At a serving counter, a robot lifts sachets and lids by vacuum. This part is what touches them.

- Packs: at least 55 mm wide, up to 0.2 kg, often creased, swung about quickly.
- Vacuum: count on 20 kPa when a crease leaks.
- Stem above: 11.9 mm shoulder, from which a barbed end hangs down. Its neck is 7.5 mm across and 7 mm long, its head 9 mm, tapering to the tip at 14 mm. A 4.2 mm air hole runs through it.
- The part must seal on that barb, stay on in use, and be changed by hand without tools.
- Lip between 28 and 36 mm below the shoulder.
- Food packaging, steam, daily cleaning.
- We need 1,200 a year, and spares.

Creased film needs a soft lip, and the food nearby needs a clean material, so I press the cup in food-grade silicone.

The mouth is 46 mm across, which fits a 55 mm pack with some error in placing. Over 45 mm inside, 20 kPa gives 32 N against 2 N of weight; the rest is for swinging and peeling. That counts on the vacuum reaching the whole mouth, and with a smooth underside it may not: limp film can be sucked up against it and shut the 8.2 mm bore. Over the bore alone, 20 kPa gives 1.1 N, about half the pack's weight. So the underside has eight radial ribs, 1.5 mm wide and 1.5 mm high, from just outside the bore to 16 mm from the axis, and air can still pass beside them; over that circle 20 kPa gives 16 N. The ribs end 1.6 mm above the lip, so the lip meets the pack first, and the gaps between them, 2 mm at the narrowest, are open below for a brush. The skirt is a shallow cone that thins from about 2 mm at the neck to a 1 mm edge, so the lip follows creases while the root keeps its shape.

The neck is 22 mm across and 24 mm long, thick enough not to fold when the arm swings. Its bore follows the barb's neck and head but is 0.4 mm smaller on the radius, so it grips and seals there. A step behind the barb's head keeps it on, and the rubber stretches enough to be pulled off by hand. The lip lies 32 mm below the shoulder.

The model, in build123d:

```python
"""Suction cup."""

import math
from build123d import *

BARB_L, BARB_NECK, BARB_D = 14, 7.5, 9
CUP_NECK_D, CUP_NECK, CUP_D, CUP_H, CUP_LIP = 22, 24, 46, 32, 1
CUP_GRIP = 0.4  # on the radius, under the barb
RIBS, RIB_W, RIB_H, RIB_IN, RIB_OUT = 8, 1.5, 1.5, 4.5, 16  # on the underside, so that limp film can't shut the bore; the last two are radii


def contour(corners):
    """Points of a closed outline. A corner's third number is its chamfer, or its radius if negative; an arc's end carries its centre."""
    points = []
    for before, here, after in zip(corners[-1:] + corners[:-1], corners, corners[1:] + corners[:1]):
        p, size = Vector(*here[:2]), here[2] if len(here) > 2 else 0
        a, b = (Vector(*before[:2]) - p).normalized(), (Vector(*after[:2]) - p).normalized()
        if size > 0:
            points += [(p + a * size, None), (p + b * size, None)]
        elif size < 0:
            half = math.radians(a.get_angle(b)) / 2
            back = -size / math.tan(half)
            points += [(p + a * back, None), (p + b * back, p - (a + b).normalized() * size / math.sin(half))]
        else:
            points.append((p, None))
    return points


def section(corners, plane=Plane.XZ):
    points = contour(corners)
    with BuildSketch(plane) as sketch:
        with BuildLine():
            for (a, _), (b, centre) in zip(points[-1:] + points[:-1], points):
                if centre is None:
                    Line(a, b)
                else:
                    ThreePointArc(a, centre + ((a + b) / 2 - centre).normalized() * (a - centre).length, b)
        make_face()
    return sketch.sketch


def barb():
    """From the stem's shoulder down."""
    return [(BARB_NECK / 2, 0), (BARB_NECK / 2, -BARB_L / 2), (BARB_D / 2, -BARB_L / 2), (BARB_D / 2, -BARB_L / 2 - 1), (BARB_NECK / 2 - 0.5, -BARB_L)]


def suction_cup_section():
    neck, lip = CUP_NECK_D / 2, CUP_D / 2
    bore = [(r - CUP_GRIP, z) for r, z in (*barb()[:3], (BARB_D / 2, -CUP_NECK - 2))]
    return [*bore, (neck, -CUP_NECK - 2.5), (lip - 0.5, -CUP_H), (lip, -CUP_H), (lip, CUP_LIP - CUP_H), (neck, -CUP_NECK, -2), (neck - 0.4, 0, -1.5)]


def rib_section():
    """A rib along the cup's underside, rooted 0.5 deep in it."""
    (neck, low), (lip, rim) = suction_cup_section()[4:6]
    under = [(RIB_IN, low + 0.5), (neck, low), (RIB_OUT, low + (rim - low) * (RIB_OUT - neck) / (lip - neck))]
    return [(r, z + 0.5) for r, z in under] + [(r, z - RIB_H) for r, z in under[::-1]]


corners = suction_cup_section()

with BuildPart() as piece:
    revolve(section(corners), Axis.Z)
    for k in range(RIBS):
        extrude(Rot(0, 0, 360 * (k + 0.5) / RIBS) * section(rib_section()), RIB_W / 2, both=True)

result = piece.part
```
